On top of a racing-size drone, pilots clamp a 150 g action camera by its two fingers, 3.2 mm apart and each 3 mm thick with a 5 mm hole and rounded to 7.5 mm radius. This part receives them, with an M5 thumb screw and a nut 8 mm across flats and 4.7 mm high, which must stay put when the screw is out. It stands on a flat plate with M3 threads under it: a front pair 28 mm apart, and a like pair 28 mm behind. From the front pair, room runs 5.7 mm ahead and 31.5 mm aft, 40 mm wide. In the middle of its width the plate has an opening 16.2 mm wide, from 4.5 to 23.5 mm aft of that pair. Hard turns load the camera with 12 N, 30 mm above the thumb screw. Crashes are frequent, and the part should give before the camera breaks. We need 1,500 a year.

Crashes call for something that bends and comes back, so I mould it in TPU. Three prongs leave two gaps of 3.2 mm for the fingers. The middle prong is 3 mm and the outer ones about 4 mm.

The 5.3 mm cross hole sits 8.8 mm above the plate. That is as low as the fingers allow, because their gaps then run down to 1.1 mm above it. Low is good: 12 N at 38.8 mm tips the foot with 466 N mm, which over the 28 mm between screw pairs is only 17 N.

The nut's pocket is 7.7 mm across flats, 0.3 mm under size, and 4.7 mm deep, so the TPU grips the nut over its full height. A 12 mm boss makes room for it and leaves 1.7 mm between nut and gap. The foot is 2.5 mm thick with four 3.2 mm holes, and gussets run from it into the prongs.

The part in CadQuery (millimetres):

```python
"""Camera fork. z = 0 is the top of the plate; y runs aft, with the front pair of screws at y = -76."""

import math
import cadquery as cq

M2 = 2
M3 = 3
CLEAR = {M2: 2.2, M3: 3.2}
NUT_M5 = (8, 4.7)  # ISO 4032: across flats, high
DRAFT = 0.6
CAGE_X = 14
FORK_SCREWS = (-76, -48)
FORK_T, FORK_Y, FORK_H, FORK_R, PRONG, PRONG_GAP, FORK_W = 2.5, -60.3, 8.8, 7.6, 3, 3.2, 17.4  # three-prong action camera mount for an M5 thumb screw
FORK_EDGE = [(0, -78.3, 40), (18.3, -81, 4), (18, -69, 3), (13, -60, 11), (17.8, -52.5, 2), (17.8, -44.8, 3.2), (0, -46, 40)]
FORK_FOOT, FORK_BOSS_D, FORK_BOSS, FORK_HOLE, FORK_GUSSET, FORK_BLEND, FORK_BEVEL = 10.3, 10.5, 1, 5.3, (3, 2.2), 2.5, 0.9
FORK_NUT, FORK_NUT_BOSS_D, FORK_NUT_BOSS = NUT_M5[0] - 0.3, 12, 2.4  # the TPU grips the thumb screw's nut over its whole height
FORK_NUT_FLOOR = NUT_M5[1] - FORK_NUT_BOSS - FORK_W / 2
SIDES = (1, -1)


def outline(workplane, corners):
    """A closed wire on the workplane through corners (x, y) or (x, y, radius)."""
    spots = [cq.Vector(c[0], c[1]) for c in corners]
    for k, (corner, here) in enumerate(zip(corners, spots)):
        radius = corner[2] if len(corner) > 2 else 0
        back, on = (spots[k - 1] - here).normalized(), (spots[(k + 1) % len(spots)] - here).normalized()
        half = back.getAngle(on) / 2
        start, end = here + back * (radius / math.tan(half)), here + on * (radius / math.tan(half))
        workplane = workplane.lineTo(start.x, start.y) if k else workplane.moveTo(start.x, start.y)
        if radius:
            crown = here + (back + on).normalized() * (radius / math.sin(half) - radius)
            workplane = workplane.threePointArc((crown.x, crown.y), (end.x, end.y))
    return workplane.close()


def both_halves(half):
    """The corners of a left half, followed by their mirror images."""
    return half + [(-x, *rest) for x, *rest in half[::-1] if x]


def pairs(x, *ys):
    return [(side * x, y) for y in ys for side in SIDES]


slope = math.tan(math.radians(DRAFT))
rise = math.atan2(FORK_H - FORK_T, FORK_FOOT) + math.asin(FORK_R / math.hypot(FORK_H - FORK_T, FORK_FOOT))
apex = FORK_T + FORK_FOOT * math.tan(rise)
hinge = cq.Workplane("YZ", origin=(0, FORK_Y, FORK_H))
front, back, (run, high) = FORK_Y - FORK_FOOT, FORK_Y + FORK_FOOT, FORK_GUSSET
lean = high / math.tan(rise)

fork = (
    outline(cq.Workplane("YZ"), [(front, FORK_T), (back, FORK_T), (FORK_Y, apex, FORK_R)])
    .extrude(FORK_W / 2 + 0.1, both=True)
    .faces("<X or >X")
    .edges("not <Z")
    .chamfer(FORK_BEVEL)
)
gusset = outline(
    cq.Workplane("YZ"),
    [(front - run, FORK_T / 2), (back + FORK_BLEND, FORK_T / 2), (back + FORK_BLEND, FORK_T), (back, FORK_T, FORK_BLEND),
     (back - lean, FORK_T + high), (front + lean, FORK_T + high), (front - run, FORK_T)],
).extrude(FORK_W, both=True)
cheeks = [(FORK_W / 2 + 2.5, FORK_T), (FORK_W / 2 + slope * (FORK_H - FORK_T - 0.9), FORK_T + 0.9), (FORK_W / 2 - slope * FORK_H, 2 * FORK_H)]
fork = fork.union(gusset).intersect(outline(cq.Workplane("XZ"), both_halves(cheeks)).extrude(100, both=True))
fork = fork.union(outline(cq.Workplane("XY"), both_halves(FORK_EDGE)).extrude(FORK_T, taper=DRAFT))

reach = hinge.circle(FORK_R + 0.1).extrude(FORK_W, both=True).union(
    hinge.moveTo(0, FORK_T - FORK_H).rect(4 * FORK_FOOT, 3 * FORK_H, centered=(True, False)).extrude(FORK_W, both=True)
)
gap = outline(
    cq.Workplane("XZ"),
    both_halves([(PRONG_GAP / 2 - slope * FORK_H, -FORK_H), (PRONG_GAP / 2 + slope * FORK_H, FORK_H)]),
).extrude(100)
for x, z in pairs((PRONG + PRONG_GAP) / 2, FORK_H):
    fork = fork.cut(gap.translate((x, 0, z)).intersect(reach))

fork = fork.union(hinge.workplane(offset=FORK_W / 2 - 0.5).circle(FORK_BOSS_D / 2).extrude(FORK_BOSS + 0.5))
# the nut's boss stands on the foot
r, sunk = FORK_NUT_BOSS_D / 2, FORK_T / 2 - FORK_H
fork = fork.union(
    outline(hinge.workplane(offset=0.5 - FORK_W / 2), both_halves([(r + 0.3, sunk), (r - 0.3, r, r - 0.5)]))
    .extrude(-FORK_NUT_BOSS - 0.5)
)
fork = fork.cut(
    hinge.workplane(offset=FORK_NUT_FLOOR).polygon(6, FORK_NUT / math.cos(math.pi / 6)).extrude(-NUT_M5[1])
)
fork = fork.cut(hinge.circle(FORK_HOLE / 2).extrude(FORK_W, both=True))
fork = fork.cut(
    cq.Workplane("XY").pushPoints(pairs(CAGE_X, *FORK_SCREWS)).circle(CLEAR[M3] / 2).extrude(2 * FORK_T, both=True)
)

result = fork
```
